Students' hands and hard floors meet the thigh of this small walking robot first. The cover shields the two servos in its left thigh and gives the leg its outline. Datum: hip pitch axis, leg's middle plane x = 0, x outward, y rearward, z up, robot standing.

- It is carried by a plate on the thigh, outer face at x = 28, 4.5 thick. Holes of 4.2, with room to bear round them, at (y, z) = (-6.6, -22.1), (23, 1.9) and (-10.7, 13.2); 1.7 pilot holes for 2.2 × 6.5 tapping screws at (11, -10) and (11, 5).
- Knee axis at (49, -61). The shin, outer face at x = 22.5, swings 90° each way from straight.
- The hip yaws ±20° about a vertical line at x = -46, y = 9.5, and rolls ±25° about a line along y at x = -46, z = 0. The torso's side is at x = -21. It ends in front at y = -41.5, with a 4 mm bevel, and below z = 0 it slopes inward, 0.6 mm for each mm down. A window in it, from y = -23.5 to 40.5 and up to z = 55.5, takes in the cover's top when the hip rolls.
- The hip's bracket passes over the hip servo inside the cover, up to 29.5 from the hip pitch axis and out to x = 22.5. The thigh swings round it, from 30° forward to 70° back from upright.
- It must come off from outside, without taking the leg apart.
- The robot weighs up to 2.5 kg and falls sideways onto it.
- 100 a year.

I make a hollow shell in PLA with a 2 mm wall, printed outer face down, so the visible side comes off the bed smooth. It stands 33 mm out from the leg's middle. Its corners are rounded at 8 mm and its outer edge is bevelled 4 mm, because that edge takes the falls.

Round the hip the side walls reach inward to x = -6 and hide the servo. Lower down that would block the shin. Below a sloping line I therefore cut everything inside x = 26, which leaves 3.5 mm beside the shin's outer face.

Four short posts stand on the plate's face and pass the push of a sideways fall into it. A peg on three of them, 3 mm long, enters a hole there and keeps the cover from shifting along the plate. These three serve only the hip end. The robot tips over its foot, so the cover's knee end lands first, about 75 mm beyond them: with them alone, a push there would pull at the upper screw with about five times its force, until the rim struck the shin. The fourth post, without a peg, therefore stands nearer the knee, 7.5 across and down to x = 28, at (y, z) = (29.6, -36.5), where the plate still reaches. The push lands about 40 mm beyond this post and the upper screw is about as far on its other side, so the screw is pulled with about the force of the push. A hard fall can still bend the rim onto the shin. The two screws hold the cover on. They go in from outside with sunk heads: 2 mm of plastic under the head leaves 4.5 mm of thread, the full thickness of the plate. Each screw has a post of its own. There is a small vent between the screws, and a fine groove and a dimple on the outside.

CAD program (CadQuery, mm):

```python
"""Left thigh cover."""

import math
import cadquery as cq

THIGH_LEAN = 39
DISC_FACE = 18
COVER_WALL = 2
PLATE = 4.5
PLATE_OUT = DISC_FACE + PLATE
SEAM_W, SEAM_DEPTH = 0.8, 0.4  # the fine groove on the outside
TAPPER_CLEAR, TAPPER_RECESS = 2.5, 4.6
TAPPER_GRIP = 2
HIP_PLATE_IN = PLATE_OUT + 1
HIP_PLATE_OUT = HIP_PLATE_IN + PLATE
COVER_PEGS, PEG_D, PEG_L, POST_D = [(13, -19), (13, 19), (-17, 0)], 3.6, 3, 7.5
COVER_PROP = (47, 0)  # a post without a peg, toward the knee, which lands first in a sideways fall
COVER_IN, COVER_RIM, COVER_OUT, COVER_BEVEL, COVER_R = -6, 26, 33, 4, 8
COVER_SIDE = [(-12, 38.5), (-39, 10), (-35, -31), (40, -83), (57, -81), (71, -63), (72, -40), (15, 38.5)]
COVER_SKIRT = [(-38, -47), (92, -6), (92, -100), (-38, -100)]  # below this line only the rim stands
COVER_HOLE_AT, COVER_SCREW_PITCH, COVER_VENT_D = (11, -2.5), 15, 4  # a vent between the two screws, whose holes are widened for their heads
COVER_HOLES = [(COVER_HOLE_AT[0], COVER_HOLE_AT[1] + s * COVER_SCREW_PITCH / 2) for s in (-1, 1)]
COVER_SEAM_X, COVER_SEAM_AT, COVER_DIMPLE_AT = (4, 27), 0.3, (-15, 24)  # the seam lies this share of the way down the upper front slope


def side_plane(x):
    return cq.Workplane("YZ", origin=(x, 0, 0))


def cover_body(inset):
    side = side_plane(COVER_IN).polyline(COVER_SIDE).close()
    if inset:
        side = side.offset2D(-inset)
    return (
        side.extrude(COVER_OUT - COVER_IN - inset)
        .edges("|X")
        .fillet(COVER_R - inset)
        .faces(">X")
        .edges()
        .chamfer(COVER_BEVEL - 0.6 * inset)
    )


def make_left_thigh_cover():
    lean = math.radians(THIGH_LEAN)
    plate = cq.Plane(
        origin=(HIP_PLATE_OUT, 0, 0),
        xDir=(0, math.sin(lean), -math.cos(lean)),
        normal=(1, 0, 0),
    )
    post_h = COVER_OUT - HIP_PLATE_OUT - 1

    skirt = side_plane(COVER_IN).polyline(COVER_SKIRT).close().extrude(COVER_RIM - COVER_IN)
    posts = cq.Workplane(plate).pushPoints(COVER_PEGS + [COVER_PROP]).circle(POST_D / 2).extrude(post_h)
    screw_posts = side_plane(HIP_PLATE_OUT).pushPoints(COVER_HOLES).circle(POST_D / 2).extrude(post_h)
    peg = cq.Solid.makeCone(PEG_D / 2 - 0.3, PEG_D / 2, PEG_L, pnt=cq.Vector(0, 0, -PEG_L))
    pegs = cq.Workplane(plate).pushPoints(COVER_PEGS).eachpoint(lambda loc: peg.moved(loc), True)

    top, front = (cq.Vector(0, y, z) for y, z in COVER_SIDE[:2])
    seam = (
        cq.Workplane(cq.Plane(origin=top + (front - top) * COVER_SEAM_AT, xDir=(1, 0, 0), normal=front - top))
        .center(sum(COVER_SEAM_X) / 2, 0)
        .box(COVER_SEAM_X[1] - COVER_SEAM_X[0], 2 * SEAM_DEPTH, SEAM_W)
    )

    return (
        cover_body(0)
        .cut(cover_body(COVER_WALL))
        .cut(skirt)
        .union(posts)
        .union(screw_posts)
        .union(pegs)
        .copyWorkplane(side_plane(COVER_OUT))
        .pushPoints(COVER_HOLES)
        .cboreHole(
            TAPPER_CLEAR,
            TAPPER_RECESS,
            COVER_OUT - HIP_PLATE_OUT - TAPPER_GRIP,
            depth=COVER_OUT - HIP_PLATE_OUT,
        )
        .pushPoints([COVER_HOLE_AT])
        .hole(COVER_VENT_D, COVER_WALL)
        .pushPoints([COVER_DIMPLE_AT])
        .hole(2, SEAM_DEPTH)
        .cut(seam)
    )


result = make_left_thigh_cover()
```
